A drone's aileron is a box 600 mm long, folded from 0.5 mm plastic sheet, and this part stands across its inside at both ends and above the control horn, to hold the section's shape. In that section, measured from the hinge line on the underside (y aft, z up), the sheet's inner faces run flat at z 0.5, meet the leaning front wall at y −0.2, turn again at y 6.4, z 12.9, and close to almost nothing at the trailing edge, y 55; the inner bends have a 0.75 mm radius. The horn is bonded under the flat face between y 13 and 35 and can put in 1.08 N·m if the servo stalls. Each aircraft has six, so 180 are made a year.

Thin sheet keeps its angles only if something inside fits them. A flat plate does that, and laser-cut 3 mm plywood gives it an edge wide enough to glue. The outline follows the inner faces with 0.1 mm left for adhesive, and its two front corners carry the same 0.75 mm radius as the folds, so that it seats fully.

It is 12.2 mm high in front and stops at y 45, where 2.7 mm is left. Carried on to the trailing edge it would run out to a sliver that breaks in handling, and the sheet is bonded to itself there anyway.

Over the horn, which is 22 mm long, the lower edge gives 22 × 3 = 66 mm² of bond. The stall moment of 1.08 N·m acts there as a couple of about 74 N over 14.7 mm, and loads the ends of that bond with 6 × 1080 / (3 × 22²) = 4.5 N/mm². A structural adhesive carries that on clean, roughened plastic, but not with much to spare, so the rib's charred edge and the sheet are sanded before gluing. One outline serves all three places, because the aileron's section is constant.

The model, in CadQuery:

```python
"""Aileron rib, lying flat: x runs aft and y up from the hinge line on the aileron's underside, z through the plywood."""

import math
import cadquery as cq

GLUE = 0.1  # bond line
PLY = 3  # thickness of the plywood
ROOT_CHORD, TIP_CHORD, TIP_SWEEP = 328, 207, 36
PANEL = 891
EDGE = 1.4  # trailing edge
FLANK = {1: 0.21, -1: 0.035}  # slope of the straight upper and lower flanks
AILERON_CHORD = 55
AILERON_BEVEL = 28
AILERON_BEND = 1.25
AILERON_SKIN = 0.5
HINGE_GAP = 1


def planform(x):
    """Leading edge and chord of the wing panel that carries the aileron, at x from the panel's root."""
    return TIP_SWEEP * x / PANEL, ROOT_CHORD + (TIP_CHORD - ROOT_CHORD) * x / PANEL


TRAILING = cq.Vector(PANEL, sum(planform(PANEL)) - ROOT_CHORD, 0).normalized()
AILERON_RISE = math.tan(math.atan(FLANK[1] / TRAILING.x) + math.atan(FLANK[-1] / TRAILING.x))


def aileron_corners(inset=0, end=AILERON_CHORD):
    """Round the aileron's section: trailing edge, foot and top of the bevel, trailing edge. The underside is flat from HINGE_GAP on."""
    lean = math.radians(AILERON_BEVEL)
    foot = HINGE_GAP - AILERON_BEND / math.tan(math.pi / 4 - lean / 2) + inset / math.cos(lean)
    roof = lambda y: EDGE + AILERON_RISE * (AILERON_CHORD - y) - inset * math.hypot(1, AILERON_RISE)
    high = roof(foot) / (1 + AILERON_RISE * math.tan(lean))
    return [(end, inset), (foot + inset * math.tan(lean), inset), (foot + high * math.tan(lean), high), (end, roof(end))]


rib = (
    cq.Workplane("XY")
    .polyline(aileron_corners(AILERON_SKIN + GLUE, AILERON_CHORD - 10))
    .close()
    .extrude(PLY)
    .edges("|Z and (not >X)")
    .fillet(AILERON_BEND - AILERON_SKIN)
)

result = rib
```
